Behind the dark front window of a cleaning robot sits a depth camera that looks for litter on the floor. Design what holds it there. The camera is 164 mm wide, 28 high and 30 deep, and weighs 200 g. The middle of its front face lies 313 mm ahead of the machine's axis and 446 mm above the floor, and it looks 16° down. The window's inner face is about 330 mm ahead of the axis on the middle line, curves to a radius of about 310 mm, and spans heights of 397 to 477 mm; it can't be drilled. The camera is fixed to a flat plate behind it, with two M3 clearance holes 176 mm apart, and must come out backward for service. Stray light from the body must stay off the lenses. Yearly need: 50.

The window can't be drilled and the camera must come out backward, so I make an open sleeve. Its front end is glued to the window, and the camera's plate closes its back. Printing gives the curved, tilted front face without a tool, and black PA12 keeps stray light off the lenses.

The outside is 188 x 40 mm. The opening of 164.6 x 28.6 mm leaves 0.3 mm round the camera. On the middle line the sleeve is about 47 mm long, and it gets shorter toward the sides as the window curves back. Its front face stands 0.2 mm off the window for the glue.

The side walls are 11.7 mm wide, to take M3 inserts in 4 mm holes 7 mm deep. The upper and lower walls carry no screws and are 5.7 mm. The 16° tilt is built into the sleeve, so nothing has to be adjusted.

CAD program (CadQuery, mm):

```python
"""Floor camera housing. A sleeve that is bonded behind the front window."""

import math
import cadquery as cq

SKIN = [(230, -339, 338, 338, 0), (450, -337, 309, 321, 1), (650, -333, 276, 302, 3), (780, -327, 257, 284, 5), (860, -317, 246, 262, 5),
        (940, -286, 218, 217, 6), (1000, -238, 170, 167, 5), (1050, -174, 96, 107, 3), (1080, -103, 20, 44, 2)]
WALL = 4
TRIM_WALL = 3
BOND = 0.2
INSIDE = WALL + BOND  # depth of the window's outer face under the machine's skin
CAMERA = (164, 28, 30)  # width, height, depth
FLOOR_CAMERA_Z, FLOOR_CAMERA_X, FLOOR_CAMERA_TILT = 446, -313, 16  # it sees the floor from 0.4 m ahead of the machine's front
PLATE_EAR, SMALL_INSERT = 12, 6  # the camera comes out backward, on a plate with two ears
PLAY = 0.3


def skin_curves():
    run = [0]
    for a, b in zip(SKIN, SKIN[1:]):
        run.append(run[-1] + math.hypot(b[0] - a[0], b[3] - a[3]))
    return [cq.Edge.makeSpline([cq.Vector(*row[k:k + 3]) for row in SKIN], parameters=[s / run[-1] for s in run]) for k in (0, 2)]


SKIN_CURVES = skin_curves()


def skin_point(t, degrees):
    """t runs from the lowest section (0) to the highest (1), the angle from the back round by +y."""
    (z, front, back), (_, half, full) = (curve.positionAt(t, mode="parameter").toTuple() for curve in SKIN_CURVES)
    a = math.radians(degrees)
    swell = 1 + full / 200 * math.sin(2 * a) ** 2 * (1 + math.cos(a))
    return cq.Vector((front + back) / 2 + swell * (back - front) / 2 * math.cos(a), swell * half * math.sin(a), z)


def skin_normal(t, degrees):
    around = skin_point(t, degrees + 0.1) - skin_point(t, degrees - 0.1)
    upward = skin_point(min(t + 0.001, 1), degrees) - skin_point(max(t - 0.001, 0), degrees)
    return around.cross(upward).normalized()


def under_skin(t, degrees, depth):
    return skin_point(t, degrees) - skin_normal(t, degrees) * depth


def levelled(ring):
    return [cq.Vector(p.x, p.y, ring[0].z) for p in ring]


def lofted(rings):
    return cq.Solid.makeLoft([
        cq.Wire.assembleEdges([cq.Edge.makeSpline(ring, periodic=True, parameters=list(range(len(ring) + 1)))])
        for ring in rings
    ])


def skin(depth, sections=24, points=32):
    """The solid body that lies so deep under the outer face."""
    rings = [[under_skin(k / (sections - 1), 360 * j / points, depth) for j in range(points)] for k in range(sections)]
    return lofted([levelled(rings[0]), *rings[1:-1], levelled(rings[-1])])


CAMERA_RIM = 6


def sensor_back(x, z, size, tilt=0):
    """The back of a sensor whose lens is at x, z, and looks ahead and so many degrees down."""
    a = math.radians(tilt)
    normal = cq.Vector(math.cos(a), 0, math.sin(a))
    return cq.Plane(origin=cq.Vector(x, 0, z) + normal * size[2], xDir=(0, 1, 0), normal=normal)


def plate_screws(size):
    x = (size[0] + PLATE_EAR) / 2
    return [(-x, 0), (x, 0)]


def plate_outline(size, rim):
    return cq.Sketch().rect(size[0] + 2 * PLATE_EAR, size[1] + 2 * rim).vertices().fillet(3)


result = (
    cq.Workplane(sensor_back(FLOOR_CAMERA_X, FLOOR_CAMERA_Z, CAMERA, FLOOR_CAMERA_TILT))
    .placeSketch(plate_outline(CAMERA, CAMERA_RIM))
    .extrude(-100)
    # A way right through for the sensor, and holes for the inserts that take its plate
    .pushPoints([(0, 0)])
    .rect(CAMERA[0] + 2 * PLAY, CAMERA[1] + 2 * PLAY)
    .cutBlind(-100)
    .pushPoints(plate_screws(CAMERA))
    .circle(4 / 2)
    .cutBlind(-SMALL_INSERT - 1)
    .intersect(cq.Workplane(obj=skin(INSIDE + TRIM_WALL + BOND)))
)
```
